Inside two joints of a robot arm, a bundle of cables and tubes runs along the joint's axis through a hollow shaft. On the motor's side it needs a guide that keeps it central, without gripping it: the joint turns up to 152° each way, and the twist must spread along the whole free length.

The bundle is 15 mm thick. From the rear face of the motor's cap, on the axis: an encoder, 52 mm across, stands 14 mm high; the shaft's liner ends at 21 mm; two spacers with M3 screws, 76 mm apart across the axis, end at 26 mm. Motor leads leave the cap 30.5 mm off the axis, 45° round from the spacers.

The complete joint drive is fitted through an 84 mm bore, your part included. Load is only the rub of the cables. Number needed: 60 a year.

To guide without gripping, the plate has a 26 mm hole lined with a rubber grommet, which leaves about 20 mm for the 15 mm bundle. The cables can turn in it and touch no metal edge.

Round the hole is a 36 mm ring with two arms, 10 mm wide, out to the spacers. The narrow arms leave the motor leads free. The plate is 82 mm long, so it passes the 84 mm bore with the drive.

That length leaves only 1.3 mm of metal outside each 3.4 mm screw hole. The screws clamp the arms on the spacers and the load is slight, so I accept it.

It is laser-cut from 2 mm 5052 aluminium, a thickness that the grommet grips. Fillets of 8 mm join the arms to the ring.

CAD program (CadQuery, mm):

```python
"""Harness plate. It guides the harness loosely on the motor's side of the joint, so that the twist spreads over the whole free length.

z = 0 is the face that lies on the spacers, 26 mm behind the motor's cap; +z points to the cap, and the spacers stand on the x axis."""

import cadquery as cq

CLEAR = {3: 3.4, 4: 4.5, 5: 5.5, 6: 6.6, 8: 9, 10: 11}  # clearance holes
SHEET_T = 2
MOTOR_PILOT = 84
CAP_PCD = 76
HARNESS_HOLE = 26

ring = cq.Workplane("XY").circle(HARNESS_HOLE / 2 + 5).extrude(-SHEET_T)

plate = (
    cq.Workplane("XY")
    .rect(MOTOR_PILOT - 2, 10)
    .extrude(-SHEET_T)
    .edges("|Z")
    .fillet(2)
    .union(ring)
    .edges("|Z")
    .edges(cq.selectors.BoxSelector((-20, -20, -SHEET_T - 1), (20, 20, 1)))
    .fillet(8)
)

plate = (
    plate.faces(">Z")
    .workplane(origin=(0, 0, 0))
    .hole(HARNESS_HOLE)
    .faces(">Z")
    .workplane(origin=(0, 0, 0))
    .pushPoints([(CAP_PCD / 2, 0), (-CAP_PCD / 2, 0)])
    .hole(CLEAR[3])
)

result = plate
```
